We need twelve landing legs a year for a drone that carries a stretcher. Take the skid's axis as the datum: the skid is a level 50 mm tube running fore and aft. The leg rises from it, leaning 25 degrees inboard, to the flat underside of a mounting plate 802.5 mm up, which its axis meets 374 mm inboard. Two M8 screws end just below the plate there, 22 mm apart fore and aft and 7 mm outboard of its axis; they must stay free.

A level 50 mm crossbar meets the leg from inboard, 442 mm up, and ties it to its partner. In a hard landing on slippery ground the skid pushes straight up with 2,080 N. Skid, plate and crossbar are aluminium and get welded on.

With no grip at the ground, the part below the crossbar is a plain cantilever. The push acts 206 mm outboard of the crossbar joint, which makes 428 N m. A 50 x 5 mm tube sees 59 MPa there. With a 3 mm wall it would be 87 MPa, too close to the 110 MPa or so that 6061 keeps beside a weld.

The 40 mm bore still clears both screw ends, whose outer edges lie about 17 mm from the leg's axis.

The tube is sawn from 6061 stock. The foot is notched to sit round the skid, and the top is cut on the slant so that it lands flat on the plate. The welds and the two screws close both ends, so the leg has a 3 mm vent. It sits low down and on the fore-and-aft side, where landing loads hardly stress the wall.

The part in FreeCAD (millimetres):

```python
"""Leg, built with z along its own axis and the origin on the skid's axis. The heights below count from the ground, 33 mm under the skid's axis."""

import math
import FreeCAD as App
import Part
from FreeCAD import Vector

BEAM_Z = 825
BEAM_H = 45
BEAM_TOP = BEAM_Z + BEAM_H / 2
ROOT_GAP = 0.2  # of each notched TIG joint
VENT = 3  # in each tube that welding closes
GEAR_D = 50
LEG_D, LEG_WALL = 50, 5
SHOE_T = 8
SKID_Z = GEAR_D / 2 + SHOE_T
LEG_SPLAY, LEG_TRIM, LEG_SPARE = 25, 9, 15
LEG_VENT = 0.2  # share of its length: low down, on the neutral axis
FLANGE_T = 12

length = (BEAM_TOP - FLANGE_T - SKID_Z) / math.cos(math.radians(LEG_SPLAY))
start, end = LEG_TRIM, length + LEG_SPARE

tube = Part.makeCylinder(LEG_D / 2, end - start, Vector(0, 0, start))
bore = Part.makeCylinder(LEG_D / 2 - LEG_WALL, end - start, Vector(0, 0, start))
tube = tube.cut(bore)

# Notched to the skid; the notch stands off by the root gap
skid = Part.makeCylinder(GEAR_D / 2, 200, Vector(0, 100, ROOT_GAP), Vector(0, -1, 0))
tube = tube.cut(skid)

# Faced off level where it lands flat under the flange
flat = Part.makeBox(200, 200, 100, Vector(-100, -100, 0))
flat.rotate(Vector(0, 0, 0), Vector(0, 1, 0), -LEG_SPLAY)
flat.translate(Vector(0, 0, length))
tube = tube.cut(flat)

# The vent leaves the tube's axis toward +y, through one wall
vent = Vector(0, 0, start + LEG_VENT * (end - start))
tube = tube.cut(Part.makeCylinder(VENT / 2, LEG_D, vent, Vector(0, 1, 0)))

result = tube
Part.show(result)
```
